- Inside a robot arm, keep 13 cables and hoses out of a running belt, and guide them where they rise beside it.
- Datum: pulley axis, arm's lower face (z 0). The arm's floor inside is at z 8, with M3 threads at x 36, y ±11. Beyond y ±29.5 it steps up to a shelf at z 14.
- The belt's back runs at 26 mm radius and leaves toward −x. Screw heads on the pulley turn at up to z 29.5. A fixed-height sleeve, 26.4 mm across, rises through the middle to z 31.5.
- The lines rise at y about ±34, between x −22 and 30: seven on one side, six on the other, 2.5 to 6 mm thick. They twist and slide as the joint turns ±190°.
- Room: the opening above is 79 mm wide; the motor plate begins at x −36.
- Forces are a few newtons. 200 a year.

Hood, foot and two combs in one piece would need a mould with slides. For 200 a year it is printed in PA12, which also lets cables slide.

The hood's 3 mm wall has an inner radius of 28 mm, 2 mm clear of the belt. It is open at the back, where the belt leaves. The 2.5 mm roof starts at z 30.5, 1 mm above the screw heads, and a 27.4 mm hole clears the sleeve. A 4 mm thick foot takes both screws.

The combs stand above the hood at z 43 to 48 and reach out to y ±39, just inside the opening. Each notch is 0.4 mm wider than its line, so the line can twist and slide. Its centre lies inside the comb's edge, which makes the mouth narrower than the line: 3.75 mm for a 4.5 mm cable. The cable is pushed in and stays there without being clamped.

The part in build123d (millimetres):

```python
"""Belt guard. Hoods the J2 pulley and belt; its two combs guide each line where it rises beside them, and leave it free to twist and slide"""

import functools
import math
from types import SimpleNamespace as Sizes
from build123d import *

CLEAR = {2.5: 2.9, 3: 3.4, 4: 4.5, 5: 5.5, 6: 6.6, 10: 11}  # ISO 273 medium
DRILL_POINT = 140
LINK_1 = 315
SHOULDER, ELBOW = 32.5, -89
SERVO_750 = Sizes(side=80, pilot=70, circle=90, screw=6, flange=8, shaft=19, reach=35, key=6, gear=0, stator=84, brake=0, encoder=24, plug=8, plug_z=72)
SERVO_400 = Sizes(side=60, pilot=50, circle=70, screw=5, flange=6, shaft=14, reach=30, key=5, gear=0, stator=66, brake=0, encoder=22, plug=8, plug_z=44)
T5 = Sizes(pitch=5, tooth=2.65, high=1.2, under=0.42, back=1.0, depth=1.95)  # DIN 7721; under: from the pitch line to the pulley's tips
PULLEY_750 = Sizes(belt=T5, teeth=32, wide=16, bore=19, key=6, hub=36, hub_long=7.5, screw=5, screw_long=6, drop=25.5)
PULLEY_400 = Sizes(belt=T5, teeth=24, wide=10, bore=14, key=5, hub=30, hub_long=7.5, screw=4, screw_long=6, drop=21.5)
J1 = Sizes(cover_d=146, cover_t=9, ring_d=142, ring_t=20, spline_d=109, spline_t=12, out_d=115, out_t=9, spacer_t=13,
           outer_circle=132, inner_circle=100, arm_circle=77, screw=5, ring_screw=40, out_screw=40, cup=80, hat=116, out_pilot=87, boss=68,
           shaft=45, bore=35, bearing=58, seal=55, sleeve=(33, 27.5), sleeve_tip=31, pulley_circle=40, teeth=40, belt=340, servo=SERVO_750, pulley=PULLEY_750,
           seat=17, rail=(14, 30), rail_y=48, plate=(84, 112, 8), plate_screw=(6, 45), servo_screw=16, pulley_screw=22, jack=(4, 20))
J2 = Sizes(cover_d=114, cover_t=8, ring_d=110, ring_t=16, spline_d=85, spline_t=8, out_d=90, out_t=9, spacer_t=15,
           outer_circle=102, inner_circle=77, arm_circle=69, screw=4, ring_screw=35, out_screw=35, cup=61, hat=89, out_pilot=66, boss=60,
           shaft=40, bore=29, bearing=52, seal=50, sleeve=(28, 24), sleeve_tip=26.4, pulley_circle=35, teeth=32, belt=280, servo=SERVO_400, pulley=PULLEY_400,
           seat=14, rail=(9, 21), rail_y=34.5, plate=(64, 78, 7), plate_screw=(5, 35), servo_screw=12, pulley_screw=16, jack=(3, 10))
INNER_PROUD = 2  # the crossed-roller bearing's inner ring stands out of its outer one
RING_SCREWS, OUT_SCREWS, PULLEY_SCREWS, RAIL_PITCH = 12, 16, 4, 40
SPIGOT = 1.5
BOSS = 5
BOSS_DOWN = 3.5
INPUT_BEARING, SEAL, CORD = 7, 4, 1.5  # 6809 C3 and 6808 C3, lip seals, O-rings
PULLEY_RECESS = 2
ARM_DOWEL = (5, 10, 67.5)
ARM_SCREW_ANGLES = (-45, -22.5, 22.5, 45)
GUARD = Sizes(r=(28, 31), back=-35, roof=(30.5, 33), foot=(41, 17, 4), screw=(36, 11), post=4, comb=(32.5, 39), comb_z=(43, 48), play=0.4)
ARM = Sizes(half=61, high=58, side_r=70, corner_r=7, tip=68, root=(77, 69))
VOID = Sizes(wall=8, side=6, shelf=14, low=29.5, top=33.2)
TOOL_Z = -119
VACUUM = Sizes(d=26.5, collar=(10, 3.5), neck=7, cone=10, top=-12, low=-52, ring=3, nose=(10, 7.3), flower_z=-22.5, flower=(4, 10, 1.6), flower_deep=3, label=(12, -36))
VACUUM_INSIDE = Sizes(spigot=(16, 4.5), recess=5.5, seat=-19.5, ejector=(6, 10), seals=(-13, -18.5), outlet=4, duct=(6, 3), pad=(9.8, 2, 4), nest=1)
CAPACITOR = Sizes(wide=7, thick=4.5, high=7, leads=5, lead_long=5)
LANES = {"air": (6, 0, 8.7), "roll power": (4.5, 5.4, 7), "roll encoder": (3.5, 8.4, 3.8), "lift power": (4.5, -5.4, 7), "lift encoder": (3.5, -8.6, 3.4),
         "exhaust": (4, -3, 0), "signals": (3.5, 3, 0), "J2 power": (5, 10, 0), "J2 encoder": (3.5, 0, -3.3), "lamp": (2.5, -11, 0),
         "arm earth": (2.5, -4.2, 10.5), "deck earth": (2.5, 0, 3.3)}
PAST_J2 = {"lift encoder": ((43, 32), -33, -22, 128, (-1, 1)), "lift power": ((43, 27), -31, -15, 123, (-1, 1)), "exhaust": ((43, 21.5), -20, -6, 129, (1,)),
           "signals": ((43, 21.5), -20, -6, 129, (-1,)), "deck earth": ((43, 17), -10, 2, 124, (1,)), "roll power": ((49.5, 24), -3, 15, 128, (-1, 1)),
           "roll encoder": ((49.5, 29), 6, 22, 127, (-1, 1)), "air": ((49.5, 18.5), 6, 30, 121, (-1, 1))}
UP = (0, 0, 1)
CUT = Mode.SUBTRACT


def tan(degrees):
    return math.tan(math.radians(degrees))


def polar(r, degrees):
    return r * math.cos(math.radians(degrees)), r * math.sin(math.radians(degrees))


def ring(d, count, z, first=0, at=(0, 0)):
    """Evenly spaced spots on a circle."""
    return [(at[0] + x, at[1] + y, z) for x, y in (polar(d / 2, first + 360 * k / count) for k in range(count))]


def grid(xs, ys, z):
    return [(x, y, z) for x in xs for y in ys]


def both(size, about=0):
    return about - size, about + size


def pitch_radius(belt, teeth):
    return teeth * belt.pitch / (2 * math.pi)


def centres(belt, length, small, large):
    """The distance between two pulleys that a belt of this length spans."""
    free = length - belt.pitch * (small + large) / 2
    step = pitch_radius(belt, large) - pitch_radius(belt, small)
    return (free + math.sqrt(free ** 2 - 8 * step ** 2)) / 4


def riser_y(name):
    """Where a line stands in the belt guard's comb: far enough in for the notch's lips to keep it."""
    return GUARD.comb[0] + 0.35 * LANES[name][0]


for j in (J1, J2):
    j.hat_z = -j.cover_t
    j.ring_z = j.hat_z - j.ring_t
    j.seam_z = j.ring_z - INNER_PROUD
    j.out_z = j.ring_z - j.spline_t
    j.spacer_z = j.out_z - j.out_t
    j.arm_z = j.spacer_z - j.spacer_t
    j.plate_z = j.seat + j.rail[1]
    j.servo_z = j.plate_z + j.plate[2]
    j.belt_z = j.servo_z - j.pulley.drop
    j.pulley_z = both(j.pulley.wide / 2 + 1, j.belt_z)
    j.shaft_top = j.pulley_z[0] + PULLEY_RECESS
    j.sleeve_top = j.pulley_z[1] + 5
    j.span = centres(T5, j.belt, j.pulley.teeth, j.teeth)
    j.race = j.spline_d + 1
    j.pulley_bore = j.sleeve_tip + 1
    j.sleeve_flange = j.seal + 6
    j.top_bearing_z = j.hat_z - SPIGOT
    j.low_bearing_z = j.out_z + SPIGOT - INPUT_BEARING
    j.ring_spots = ring(j.outer_circle, RING_SCREWS, j.ring_z, 15)
    j.out_spots = ring(j.inner_circle, OUT_SCREWS, j.arm_z + j.screw + 0.5, 180 / OUT_SCREWS)
    j.arm_spots = [(*polar(j.arm_circle / 2, side + angle), 0) for side in (0, 180) for angle in ARM_SCREW_ANGLES]
    j.dowel_spot = [(*polar(j.arm_circle / 2, ARM_DOWEL[2]), 0)]
    j.pulley_spots = ring(j.pulley_circle, PULLEY_SCREWS, j.pulley_z[1], 45)
    j.servo_spots = ring(j.servo.circle, 4, j.plate[2], 45)
    j.slot_spots = grid(both(RAIL_PITCH / 2), both(j.rail_y), j.plate[2])
    j.jack_spots = [(j.plate[0] / 2, y, j.plate[2] / 2) for y in both(j.rail_y)]
    j.grooves = [(pilot / 2 + 0.3, pilot / 2 + 0.3 + 1.4 * CORD) for pilot in (j.hat, j.out_pilot)]
GUARD_SCREWS = grid([GUARD.screw[0]], both(GUARD.screw[1]), VOID.wall + GUARD.foot[2])
PAD_Z = VACUUM.low - VACUUM.ring - VACUUM.nose[1]
CAPACITOR_Z = PAD_Z - VACUUM_INSIDE.pad[1] + VACUUM_INSIDE.nest
FLANGE_Z = 2 * ARM.high - J1.arm_z - J2.arm_z - TOOL_Z - CAPACITOR_Z + CAPACITOR.high + CAPACITOR.lead_long  # puts the lowest lead on z = 0


def outline(points):
    """A closed outline through (x, y), or (x, y, radius) at a rounded corner."""
    flat = [p[:2] for p in points]
    if sum(a[0] * b[1] - b[0] * a[1] for a, b in zip(flat, flat[1:] + flat[:1])) < 0:
        flat.reverse()
    with BuildSketch() as sketch:
        Polygon(*flat, align=None)
        for x, y, radius in (p for p in points if len(p) == 3):
            fillet(sketch.vertices().sort_by_distance((x, y, 0))[0], radius)
    return sketch.sketch


def rectangle(x, y, radius=0):
    corners = [(x[0], y[0]), (x[1], y[0]), (x[1], y[1]), (x[0], y[1])]
    return outline([(*c, radius) for c in corners] if radius else corners)


def half_section(points):
    """Half of a turned section through (r, z), or (r, z, chamfer)."""
    corners = []
    for before, here, after in zip(points[-1:] + points[:-1], points, points[1:] + points[:1]):
        at = Vector(here[:2])
        if len(here) == 3:
            corners += [tuple(at + (Vector(other[:2]) - at).normalized() * here[2])[:2] for other in (before, after)]
        else:
            corners.append(here)
    return Plane.XZ * outline(corners)


def pad(sketch, low, high, plane=Plane.XY, mode=Mode.ADD, taper=0):
    extrude(plane.offset(low) * sketch, amount=high - low, dir=plane.z_dir, taper=taper, mode=mode)


def rod(d, low, high, at=(0, 0), mode=Mode.ADD):
    with Locations((*at, (low + high) / 2)):
        Cylinder(d / 2, high - low, mode=mode)


def facing(spots, way):
    return [Location(Plane(origin=spot, z_dir=way)) for spot in spots]


@functools.cache
def hole_shape(steps, point):
    """The room of a hole down from z = 0: (diameter, depth) corners, ending flat or in the drill's point."""
    d, depth = steps[-1]
    tip = depth + point * d / 2 / tan(DRILL_POINT / 2)
    with BuildPart() as hole:
        revolve(half_section([(0, 0), *((d / 2, -z) for d, z in steps), (0, -tip)]), Axis.Z)
    return hole.part


HOLE_TABLE = []  # the holes cut so far, as a drawing lists them


def holes(spots, way, steps, point=False, kind="stepped"):
    """Holes that open toward way at each spot."""
    shape = hole_shape(tuple(steps), point)
    HOLE_TABLE.append(Sizes(kind=kind, spots=spots, way=way, steps=steps, blind=point, shape=shape))
    with Locations(*facing(spots, way)):
        add(shape, mode=CUT)


def drilled(spots, way, d, depth, blind=False):
    holes(spots, way, [(d, 0), (d, depth)], blind, "drilled")


def guard_outline(r):
    with BuildSketch() as sketch:
        Circle(r)
        add(rectangle((GUARD.back, 0), both(r)))
    return sketch.sketch


FLIP = Rot(0, 180, 0)
BASE_AT = Pos(0, 0, FLANGE_Z)
ARM1_AT = BASE_AT * Location((0, 0, J1.arm_z - ARM.high), (0, 0, SHOULDER - 90))
ELBOW_AT = ARM1_AT * Pos(LINK_1, 0, 0)
ARM2_AT = ELBOW_AT * Location((0, 0, J2.arm_z - ARM.high), (0, 0, ELBOW))
for j, fixed, arm, behind, plug in ((J1, BASE_AT, ARM1_AT, 90, -90), (J2, ELBOW_AT, ARM2_AT, 180, 0)):
    j.at, j.out_at = fixed, arm * Pos(0, 0, ARM.high - j.arm_z)
    j.plate_at = fixed * Rot(0, 0, behind) * Pos(j.span, 0, j.plate_z)
    j.servo_at = j.plate_at * Pos(0, 0, j.plate[2]) * Rot(0, 0, plug)
    j.pulley_at = j.servo_at * Pos(0, 0, -j.pulley.drop)
    j.belt_at = j.plate_at * Pos(0, 0, j.belt_z - j.plate_z) * Rot(0, 0, 180)
    j.jack_tops = [(RAIL_PITCH / 2 + j.plate_screw[0] / 2 + j.jack[1], y, z) for _, y, z in j.jack_spots]
    j.o_rings = [(2 * groove[0] + 0.4, CORD) for groove in j.grooves]
    j.input_bearing = (j.shaft, j.bearing, INPUT_BEARING)
    j.bearings_at = [j.at * Pos(0, 0, z) for z in (j.top_bearing_z, j.low_bearing_z)]
    j.seals_at = [j.at * Pos(0, 0, BOSS - SEAL), j.at * Pos(0, 0, j.spacer_z - BOSS_DOWN + SEAL) * FLIP]

g = GUARD
(inner, outer), (under, roof), (nose, half, sole), (edge, side), (low, top) = g.r, g.roof, g.foot, g.comb, g.comb_z
with BuildPart() as guard:
    pad(guard_outline(outer), VOID.shelf, roof)
    pad(rectangle((inner - g.post, nose), both(half + g.post), 2), VOID.wall, VOID.wall + sole)
    pad(rectangle((inner - 2 * g.post, outer), both(half + g.post)), VOID.wall + sole, VOID.shelf + g.post)
    pad(guard_outline(inner), VOID.wall, under, mode=CUT)
    rod(J2.sleeve_tip + 1, under, roof, mode=CUT)
    for way in (-1, 1):
        span = lambda *ys: sorted(way * y for y in ys)
        pad(rectangle((g.back, g.back + g.post), span(outer - 2 * g.post, outer)), roof, low)
        pad(rectangle((nose - 2 * g.post, nose - 2), span(half, half + g.post)), VOID.wall + sole, low)
        pad(outline([(x, way * y, *r) for x, y, *r in ((g.back, outer - 2 * g.post), (g.back + g.post, outer - 2 * g.post), (g.back + g.post, edge, 2), (nose - 1.5 * g.post, edge),
                                                     (nose - 2 * g.post, half), (nose - 2, half), (nose - 2, side, 3), (g.back, side, 3))]), low, top)
    for name, (_, _, x, _, ways) in PAST_J2.items():
        drilled([(x, way * riser_y(name), top) for way in ways], UP, LANES[name][0] + g.play, top - low)
    drilled(GUARD_SCREWS, UP, CLEAR[3], sole)

result = guard.part
```
